One closing strip a year for the back of a robot's hip skirt. The torso swings just in front of it, and no finger may get between the two. Take the waist axis as origin, x rearward, z up.

- The torso's flat back lies at x = 84 when upright and reaches down to z = −24. It swings 10° back and 16° forward.
- The gap to it at the strip's upper edge must stay under 6 mm, without ever touching.
- The skirt's side plates stand with their inner faces 128.7 mm to each side. Each has a 3.2 mm hole at x = 103, z = −18. They reach back to x = 131 at z = −28 and to x = 118 at z = −8.
- Above z = −8 the side plates lean inward, to 100 mm from the middle at z = 28.
- The robot's thighs stand just in front of the strip. Their flat rear faces lie at x = 92, from 12.5 to 128.7 mm to each side, and end at z = −10.
- It should look like one skirt with the side plates, and come off to the rear with only a screwdriver.

The strip spans 257 mm between two plates and carries nothing, so 1.2 mm 5052 sheet does, laser cut, bent and powder coated black.

The upright wall stands at x = 94, from z = −28 to −8. Its front face clears the thighs by 0.8 mm. Above it a lip leans toward the torso and ends at x = 90.5, z = 3, close to the height of the waist axis. At that height the torso's back moves least to and fro. The gap is 5.4 mm at the most near upright, 3.5 mm at 10° back and 2.6 mm at the full bow.

The end flanges turn to the rear, away from the torso. They are 16 mm deep and hidden inside the side plates' tails. Each has a 2.2 mm pilot hole, so one tapping screw from each side holds the strip.

The lip is 11 mm shorter at each end than the wall, because the side plates already lean inward there.

CAD program (CadQuery, mm):

```python
"""Hip back. The origin lies on the ground under the middle of the robot's base, x rearward, z up; the waist axis is at x = 38, z = 700."""

import math
import cadquery as cq

SKIN = 1.2
CORNER, LIP, LIP_HOLE = 2, 16, 9  # free corners, flange depth, its screws from the edge
COVER_PILOT = 2.2
LEG_Y = 70
LEG_W = 115
HIP_Y = LEG_Y + LEG_W / 2 + 2 * SKIN
HIP_LOW = 672
HIP_FOLD = 692
HIP_REAR_X = (156, 132)
HIP_LIPS = [(-25.5, 682), (128.5, 703)]  # front and back; they follow the torso through its bow, too closely for a finger
HIP_REAR_SCREW = (HIP_REAR_X[1] + LIP_HOLE, (HIP_LOW + HIP_FOLD) / 2)


def polar(center, r, angle):
    """The point at r and angle (radians) from center."""
    return center[0] + r * math.cos(angle), center[1] + r * math.sin(angle)


x, half = HIP_REAR_X[1], HIP_Y - 2 * SKIN
top_x, top_z = HIP_LIPS[1]
tilt = math.atan2(x - top_x, top_z - HIP_FOLD)
bend_z = HIP_FOLD - 2 * SKIN * math.tan(tilt / 2)  # where the upright wall ends and the bend begins

wall = cq.Workplane("XY", origin=(x - SKIN, 0, HIP_LOW)).box(
    SKIN, 2 * (half - SKIN), bend_z - HIP_LOW, centered=(False, True, False)
)

# the leaning upper wall with its bend
fold = (x - 2 * SKIN, bend_z)
upper = (
    cq.Workplane("XZ")
    .moveTo(*polar(fold, 2 * SKIN, 0))
    .threePointArc(polar(fold, 2 * SKIN, tilt / 2), polar(fold, 2 * SKIN, tilt))
    .lineTo(top_x, top_z)
    .lineTo(*polar((top_x, top_z), -SKIN, tilt))
    .lineTo(*polar(fold, SKIN, tilt))
    .threePointArc(polar(fold, SKIN, tilt / 2), polar(fold, SKIN, 0))
    .close()
    .extrude(half - 11, both=True)
    .faces(">Z")
    .edges("not |Y")
    .fillet(CORNER)
)

# the side flange with its bend and cover screw
inset = 2
corner = (x + SKIN, half - SKIN)
flange = (
    cq.Workplane("XY", origin=(0, 0, HIP_LOW + inset))
    .moveTo(x - SKIN, half - SKIN)
    .threePointArc(polar(corner, 2 * SKIN, math.radians(135)), (x + SKIN, half + SKIN))
    .lineTo(x + LIP, half + SKIN)
    .lineTo(x + LIP, half)
    .lineTo(x + SKIN, half)
    .threePointArc(polar(corner, SKIN, math.radians(135)), (x, half - SKIN))
    .close()
    .extrude(HIP_FOLD - HIP_LOW - 2 * inset)
    .edges("|Y and >X")
    .fillet(CORNER)
    .faces(">Y")
    .workplane(origin=(HIP_REAR_SCREW[0], 0, HIP_REAR_SCREW[1]))
    .hole(COVER_PILOT)
)

back = wall.union(upper).union(flange).union(flange.mirror("XZ"))

result = back
```
